We need 150 a year of a piece that lengthens a linear actuator's 9 mm rod and joins it to a lever. The datum is the rod's end face, which has an M6 × 1 thread 9 mm deep. The rod can't turn in the actuator. The joint is a 4 mm cross pin, 12.5 mm ahead of that face, in a fork with a 4.4 mm slot. The lever's nose turns round the pin at up to 5.8 mm radius, and the slot is free to 7 mm radius ahead of the pin. Thrust is 42 N both ways. At the end of the stroke the lever, hollowed to the rod's 4.5 mm radius, beds against the piece from 5.4 to 9 mm behind the pin, with 120 N. This stop lies only 0.3 mm past the stroke in use, so the pin may sit at most that much too far ahead. It must be possible to tighten it with a spanner.

It starts as a 9 mm turned bar, the same diameter as the actuator's rod, with an M6 stud 8 mm long and a thread relief at the shoulder. Milling then leaves a tongue 3.6 mm thick, with 0.4 mm each side in the fork.

The tongue begins 6 mm behind the pin, just outside the 5.8 mm nose. It ends 4 mm ahead of the pin, where its corners reach 6.0 mm radius and clear the slot's 7 mm. Behind it, two flats 6 mm apart take the spanner.

Tight against its shoulder, the piece can't be relied on to be in line: the tongue stops at any angle, while the slot allows it less than 6°. So the piece is screwed home, turned back by up to half a turn until the tongue is in line, and held by threadlocker. That brings the pin ahead by up to 0.5 mm. The round neck behind the flats is therefore 2.75 mm long, which puts the pin hole 12.25 mm from the shoulder, 0.25 mm short, and leaves the pin within 0.25 mm of its place. The stop allows 0.3 mm, so the hole's distance from the shoulder is held to ±0.05 mm.

The stop decides the strength. 120 N at 7.2 mm from the pin, the middle of the lever's bed, bend the piece with 864 N mm. The 4.6 mm thread relief is its weakest section: 864 / 9.6 = 90 MPa without help from the shoulder, which may stand up to 0.5 mm off the rod. That is about a third of the yield of 6061-T6. Flats and tongue keep the bar's round edges, so the piece beds in the lever on a curved face.

The model, in CadQuery:

```python
"""Rod end. Its shoulder is the origin; the stud points to -z."""

import math
import cadquery as cq

PIN_HOLE = 4.2
LEAD_IN = 0.3
# The eye is 0.25 short of the pin's 12.5: turning the tongue back into line brings it up to 0.5 ahead
END_EYE, END_TIP, END_T, END_COLLAR, END_FLATS = 12.25, 4, 3.6, 6.25, 6
END_NECK = 2.75  # round like the rod that it lengthens, so that their joint lies this far behind the flats
END_THREAD = 6
END_STUD = 8
END_TIP_CHAMFER = 0.5
END_RELIEF = (4.6, 1.5)
RAM_D = 9
LOW = (True, True, False)


def rims(part, d):
    """The round edges of that diameter."""
    return part.edges("%CIRCLE").filter(lambda edge: math.isclose(edge.radius(), d / 2, abs_tol=0.001))


relief_d, relief_l = END_RELIEF
end = (
    cq.Workplane("XZ")
    .polyline([
        (0, -END_STUD),
        (END_THREAD / 2 - END_TIP_CHAMFER, -END_STUD),
        (END_THREAD / 2, END_TIP_CHAMFER - END_STUD),
        (END_THREAD / 2, -relief_l),
        (relief_d / 2, -relief_l),
        (relief_d / 2, 0),
        (RAM_D / 2, 0),
        (RAM_D / 2, END_EYE + END_TIP),
        (0, END_EYE + END_TIP),
    ])
    .close()
    .revolve(360, (0, 0, 0), (0, 1, 0))
)
for width, start in ((END_FLATS, END_NECK), (END_T, END_COLLAR)):
    end = end.cut(
        cq.Workplane("XY", origin=(0, 0, start))
        .pushPoints([(0, side * (width + RAM_D) / 2) for side in (-1, 1)])
        .box(RAM_D, RAM_D, END_EYE + END_TIP, centered=LOW)
    )
end = end.cut(cq.Workplane("XZ", origin=(0, 0, END_EYE)).circle(PIN_HOLE / 2).extrude(RAM_D, both=True))
end = rims(end, PIN_HOLE).chamfer(LEAD_IN)

result = end
```
